The lift chain of a pallet stacker pulls its fork carriage up through this piece, with 17 kN at full load. Distances run forward from the carriage's upright plate, which is 12.7 mm thick, and sideways from its middle. The chain's M16 anchor bolt stands at 43.5 mm, on the middle. A cylinder 73 mm across has its axis at 99 mm and must never be touched. Side cheeks stand 392 mm apart inside, and two 19 mm fork plates, 81 to 100 mm either side of the middle, end at the level of this piece's underside. A height encoder's vertical wire, at 80 mm forward and 94 mm to the left, also ends here. The shop will need 200 a year.

The chain pulls 43.5 mm in front of the carriage plate, so the piece works as a short bracket from that plate. A bar held only at the cheeks, 392 mm apart, would be heavily overloaded; the weld along the plate is what carries it. The moment is 17 kN x 43.5 mm = 0.74 kNm. Spread at 45° from the anchor's nut, about 111 mm of the weld line shares it, which gives 110 MPa in 19 mm plate. I use S355.

The plate is 60.5 mm deep and stops 2 mm short of the cylinder. It fills the space between the cheeks and is welded to them and to the fork plates below. The anchor gets a 17.5 mm hole.

The encoder's wire hangs further forward than the plate reaches. A tongue 20 mm wide runs out to it, beside the cylinder, and saves a separate bracket. The wire couldn't be fastened to a plain tongue, so this one has an M5 tapped hole right through, 80 mm forward and 94 mm to the left, for a screw that holds the wire's end. The outline is flat, so laser cutting makes it in one pass, and the anchor's hole is drilled. The wire's hole is drilled 4.2 mm and tapped.

The model, in build123d:

```python
"""Lower beam. Forward is -x and left is -y; the carriage plate's front face is at x = -68, and z = 0 is this piece's underside."""

from build123d import *

CUT = Mode.SUBTRACT
T19 = 19.05
CLEAR = {3: 3.4, 4: 4.5, 5: 5.5, 6: 6.6, 8: 9, 10: 11, 12: 13.5, 16: 17.5}
RAM_X = -167
BARREL_D = 73
PULLEY_D = 96
CHAIN_D = 15
CHAIN_R = (PULLEY_D + CHAIN_D) / 2
WIRE_X, WIRE_Y = -148, -94  # draw-wire encoder
PLATE_X = -68
CHEEK_Y = 196


def outline(points, plane=Plane.XY):
    """A face through the corners (u, v) or (u, v, radius)."""
    if sum(a[0] * b[1] - b[0] * a[1] for a, b in zip(points, [*points[1:], points[0]])) < 0:
        points = points[::-1]
    with BuildSketch(plane) as sketch:
        Polygon(*[p[:2] for p in points], align=None)
        for p in points:
            if len(p) > 2 and p[2]:
                fillet(sketch.sketch_local.vertices().sort_by_distance((*p[:2], 0))[0], p[2])
    return sketch.sketch


def frame(u0, u1, v0, v1, radius=0):
    return [(u0, v0, radius), (u1, v0, radius), (u1, v1, radius), (u0, v1, radius)]


def drill(points, d):
    """Round holes in the open sketch."""
    with Locations(*points):
        Circle(d / 2, mode=CUT)


with BuildPart() as beam:
    with BuildSketch():
        add(outline(frame(RAM_X + BARREL_D / 2 + 2, PLATE_X, -CHEEK_Y, CHEEK_Y)))
        add(outline(frame(WIRE_X - 8, PLATE_X - 8, WIRE_Y - 10, WIRE_Y + 10, 6)))  # takes the height encoder's wire
        drill([(RAM_X + CHAIN_R, 0)], CLEAR[16])
        drill([(WIRE_X, WIRE_Y)], 5)  # M5 thread right through, drawn at its outside diameter; its screw holds the wire's end
    extrude(amount=T19)

result = beam.part
```
